Sixty times a year, a servo motor on a robot's elbow needs a pinion to turn a wheel of 70 teeth, module 1.5, at 85.5 mm centres, with up to 2 N m at about 2,950 rpm in grease. From the shoulder of the motor's 14 mm shaft, the shaft reaches 25 mm, with a 5 x 5 x 20 mm key and an M5 thread in its end; the wheel's teeth lie from 34 to 44 mm, and another gear turns from 60 mm on. Motor and pinion go in together through a 70 mm bore.

The centres settle the teeth: 2 x 85.5 / 1.5 - 70 = 44. Over the tips that makes 69 mm, which just passes the 70 mm bore with the motor.

The wheel lies beyond the end of the shaft, so the pinion has a long hub. It is 25 mm across and runs 33 mm from the shoulder to a toothed rim 12 mm wide, which overlaps the wheel by 1 mm on each side. The tooth force is only 2 / 0.033 = 61 N, so the overhang costs little, and 3.2 mm of hub remains over the keyway.

The 14 mm bore runs right through the 45 mm length. A long M5 screw with a washer can then clamp the pinion against the motor's shoulder, and still clear the next gear. I make it of 16MnCr5, turned, broached, hobbed and case-hardened, and grind the bore so that the teeth run true.

The part in build123d (millimetres):

```python
"""J5 pinion."""

import math
from collections import namedtuple
from build123d import *

WAYS = {"+x": (1, 0, 0), "-x": (-1, 0, 0), "+y": (0, 1, 0), "-y": (0, -1, 0), "+z": (0, 0, 1), "-z": (0, 0, -1)}
CENTRE = ((0, 0),)


def facing(way, x=0, y=0, z=0, turn=0):
    """A plane through (x, y, z) that looks along way, turned about that way."""
    plane = Plane((x, y, z), x_dir=WAYS["+z" if "x" in way else "+x"], z_dir=WAYS[way])
    return Plane(plane.location * Rot(0, 0, turn))


def polar(radius, angle):
    return radius * math.cos(math.radians(angle)), radius * math.sin(math.radians(angle))


Holes = namedtuple("Holes", "name face spots d depth kind point", defaults=["through", None])  # or blind, tap, tap through, ream, ream through
Seat = namedtuple("Seat", "name face d depth above inner spots fit", defaults=[0, 5, 0, CENTRE, False])
Flat = namedtuple("Flat", "name face length width above", defaults=[5])
Slot = namedtuple("Slot", "name face start end width depth bent", defaults=[False])  # bent: an arc about the plane's origin
Groove = namedtuple("Groove", "name face d width")  # in a bore; the plane is its lower flank
Pocket = namedtuple("Pocket", "name face circles depth")
Mouth = namedtuple("Mouth", "name face d side", defaults=[1])  # a chamfer where a seat's wall meets the cast skin at this face; side is -1 round an island
Turned = namedtuple("Turned", "outside inside cone", defaults=[(), None])
Gear = namedtuple("Gear", "module teeth z0 z1 blank bore key set_screw backlash")
Key = namedtuple("Key", "width height length in_shaft in_hub")
MotorFrame = namedtuple("MotorFrame", "side diagonal flange pilot pilot_h pcd screw shaft shaft_l key end_screw rotor brake cap cap_l socket")
LEAD_IN = 0.5
EDGE = 0.3
RIM_BREAK = 0.5
DRILL_POINT = 140
PITCH = {3: 0.5, 4: 0.7, 5: 0.8, 6: 1, 8: 1.25, 10: 1.5, 12: 1.75, 16: 2, 20: 2.5}
PLUGS = {10: (1, 8, 14, 3, 5), 24: (1.5, 14, 29, 4, 12), 36: (1.5, 16, 42, 5, 19)}  # DIN 908: pitch, length, collar, its height, socket
KEY_5 = Key(5, 5, 20, 3, 2.3)
SMALL = MotorFrame(side=80, diagonal=104, flange=10, pilot=70, pilot_h=4, pcd=90, screw=6, shaft=14, shaft_l=30, key=KEY_5, end_screw=5, rotor=38, brake=40, cap=62, cap_l=34, socket=74)


def spur(module, teeth, z0, z1, before, after, inside, key=None, set_screw=None, backlash=0.06):
    """A spur gear with teeth from z0 to z1, between the hub's steps before and after them; its share of the backlash is in modules."""
    return Gear(module, teeth, z0, z1, Turned((*before, (module * (teeth + 2), z1), *after), inside), min(d for d, _ in inside), key, set_screw, backlash)


def length(turned):
    return turned.outside[-1][1]


J5_PINION = spur(1.5, 44, 33, 45, ((25, 33),), (), ((SMALL.shaft, 45),), KEY_5)


def tangents(circles, grow=0):
    """The arcs (start, middle, end, centre, radius) of a belt laid anticlockwise round circles (x, y, r); a negative r is a hollow."""
    circles = [(x, y, r + grow) for x, y, r in circles]
    normals = [math.degrees(math.atan2(b[1] - a[1], b[0] - a[0]) - math.acos(max(-1, min(1, round((a[2] - b[2]) / math.dist(a[:2], b[:2]), 12))))) for a, b in zip(circles, circles[1:] + circles[:1])]
    arcs = []
    for k, (x, y, r) in enumerate(circles):
        sweep = (normals[k] - normals[k - 1]) % math.copysign(360, r)
        arcs.append((*((x + u, y + v) for u, v in (polar(r, normals[k - 1] + sweep * share) for share in (0, 0.5, 1))), (x, y), r))
    return arcs


def outline(circles, plane=Plane.XY, grow=0):
    arcs, edges = tangents(circles, grow), []
    for arc, following in zip(arcs, arcs[1:] + arcs[:1]):
        edges.append(Edge.make_three_point_arc(*arc[:3]))
        if math.dist(arc[2], following[0]) > 1e-4:
            edges.append(Edge.make_line(arc[2], following[0]))
    return plane * Face(Wire(edges))


def section(rows, plane=Plane.XZ):
    """A polygon through rows (u, v) or (u, v, rounding)."""
    with BuildSketch(plane) as sketch:
        with BuildLine():
            Polyline(*(row[:2] for row in rows), close=True)
        make_face()
        for u, v, radius in (row for row in rows if len(row) == 3):
            fillet(sketch.vertices().sort_by_distance((u, v, 0))[0], radius)
    return sketch.sketch


def spun(rows, plane=Plane.XY):
    """A body of revolution about the plane's normal, through rows (radius, height, rounding)."""
    with BuildPart() as body:
        revolve(section(rows), Axis.Z)
    return plane * body.part


def rod(d, z0, z1, plane=Plane.XY, at=(0, 0)):
    return Solid.make_cylinder(d / 2, z1 - z0, Plane(plane.from_local_coords((*at, z0)), plane.x_dir, plane.z_dir))


def block(x0, x1, y0, y1, z0, z1):
    return Solid.make_box(x1 - x0, y1 - y0, z1 - z0, Plane((x0, y0, z0)))


def steps_profile(steps, sign):
    """Points (radius, z) along the steps of a turned outside (sign 1) or bore (-1), with every proud edge chamfered."""
    points, z0 = [], 0
    for k, (d, z1) in enumerate(steps):
        before, after = (sign * (d - steps[n][0]) / 2 if 0 <= n < len(steps) else d for n in (k - 1, k + 1))  # a step lower than the chamfer is only a ramp
        points += [(d / 2 - sign * EDGE, z0)] * (before > EDGE) + [(d / 2, z0 + EDGE * (before > 0))]
        points += [(d / 2, z1 - EDGE * (after > 0))] + [(d / 2 - sign * EDGE, z1)] * (after > EDGE)
        z0 = z1
    return points


def outer_profile(turned):
    points = steps_profile(turned.outside, 1)
    if turned.cone:
        (d, z), fall, long = turned.outside[turned.cone[0]], *turned.cone[1:]
        k = points.index((d / 2, z - EDGE))
        points[k:k + 2] = (d / 2, z - long), (d / 2 - fall, z)
    return points


def turned_section(turned):
    inside = steps_profile(turned.inside, -1) or [(0, 0), (0, length(turned))]
    return section(outer_profile(turned) + inside[::-1])


def pilot_drill(holes):
    """Diameter and full depth of the drill that opens these holes, and their thread's pitch."""
    pitch = PLUGS[holes.d][0] if holes.kind == "port" else PITCH[holes.d] if "tap" in holes.kind else 0
    d = round(holes.d - 0.2 * ("ream" in holes.kind) - pitch + 0.001, 1)
    return d, holes.depth + {"tap": 2 * pitch, "port": 2 * pitch, "ream": 1}.get(holes.kind, 0), pitch


def removed_by(cut):
    """The solids that a machined feature takes away."""
    if isinstance(cut, Flat):
        return [cut.face * block(-cut.length / 2, cut.length / 2, -cut.width / 2, cut.width / 2, 0, cut.above)]
    if isinstance(cut, Pocket):
        return [Solid.extrude(outline(cut.circles, cut.face), -cut.face.z_dir * cut.depth)]
    if isinstance(cut, Groove):
        return [rod(cut.d, 0, cut.width, cut.face)]
    if isinstance(cut, Slot):
        with BuildSketch(cut.face) as slot:
            with BuildLine(mode=Mode.PRIVATE) as path:
                RadiusArc(cut.start, cut.end, -math.hypot(*cut.start)) if cut.bent else Line(cut.start, cut.end)
            SlotArc(path.wire(), cut.width)
        return [Solid.extrude(slot.sketch.face(), -cut.face.z_dir * cut.depth)]
    r = cut.d / 2
    if isinstance(cut, Seat):
        wall = [(r, -LEAD_IN), (r + LEAD_IN, 0), (r + LEAD_IN, cut.above)] if cut.fit else [(r, cut.above)]
        rows = [(cut.inner / 2, -cut.depth), (r, -cut.depth), *wall, (cut.inner / 2, cut.above)]
    elif isinstance(cut, Mouth):
        return [spun([(r + cut.side * out, z) for out, z in ((-0.2, -RIM_BREAK - 0.2), (RIM_BREAK + 2, 2), (-0.2, 2))], cut.face)]
    elif "through" in cut.kind:
        rows = [(0, -cut.depth - 0.5), (r, -cut.depth - 0.5), (r, 0.5), (0, 0.5)]
    else:
        d, depth, _ = pilot_drill(cut)
        step = [(d / 2, -depth), (d / 2, -cut.depth)] if depth > cut.depth else []
        rows = [(0, -depth - d / 2 / math.tan(math.radians((cut.point or DRILL_POINT) / 2))), *step, (r, -cut.depth), (r, 0.5), (0, 0.5)]
    tool = spun(rows).solid()
    return [cut.face.location * Pos(*spot) * tool for spot in cut.spots]


def machine(cuts):
    """Cuts the features out of the part that is being built."""
    for cut in cuts:
        add(removed_by(cut), mode=Mode.SUBTRACT, clean=cut is cuts[-1])


def flank(module, teeth, backlash, tip=1):
    """Points (radius, half the tooth's angle) up an involute flank of 20 degrees, from the root."""
    pitch_r = module * teeth / 2
    base_r, root_r = pitch_r * math.cos(math.radians(20)), pitch_r - 1.25 * module
    involute = lambda r: math.tan(a := math.acos(min(1, base_r / r))) - a
    half = (math.pi / 2 - backlash) / teeth + involute(pitch_r)
    return [(r, math.degrees(half - involute(r))) for r in (root_r + (1.25 + tip) * module * k / 5 for k in range(6))]


def toothed(gear):
    """The outline of a spur gear, with a tooth on +x."""
    points, edges = flank(gear.module, gear.teeth, gear.backlash), []
    for k in range(gear.teeth):
        at, following = 360 * k / gear.teeth, 360 * (k + 1) / gear.teeth
        rising, falling = [polar(r, at - a) for r, a in points], [polar(r, at + a) for r, a in points[::-1]]
        edges += [Edge.make_spline([Vector(p) for p in rising]), Edge.make_line(rising[-1], falling[0]),
                  Edge.make_spline([Vector(p) for p in falling]), Edge.make_line(falling[-1], polar(points[0][0], following - points[0][1]))]
    return Wire(edges)


def keyway(bore, key, z0, z1):
    return block(0, bore / 2 + key.in_hub, -key.width / 2, key.width / 2, z0, z1)


def set_screw_thread(gear):
    hub = next(d for d, z in gear.blank.outside if z > gear.set_screw)
    return Holes("set screw thread", facing("+y", 0, hub / 2, gear.set_screw), CENTRE, 4, (hub - gear.bore) / 2, "tap through")


gear = J5_PINION
cuts = ()

with BuildPart() as wheel:
    revolve(turned_section(gear.blank), Axis.Z)
    gaps = Face(Wire.make_circle(gear.module * (gear.teeth / 2 + 2)), [toothed(gear)])
    extrude(Pos(0, 0, gear.z0) * gaps, gear.z1 - gear.z0, dir=(0, 0, 1), mode=Mode.SUBTRACT)
    if gear.key:
        add(keyway(gear.bore, gear.key, 0, length(gear.blank)), mode=Mode.SUBTRACT)
    machine([set_screw_thread(gear)] if gear.set_screw else cuts)

result = wheel.part
```
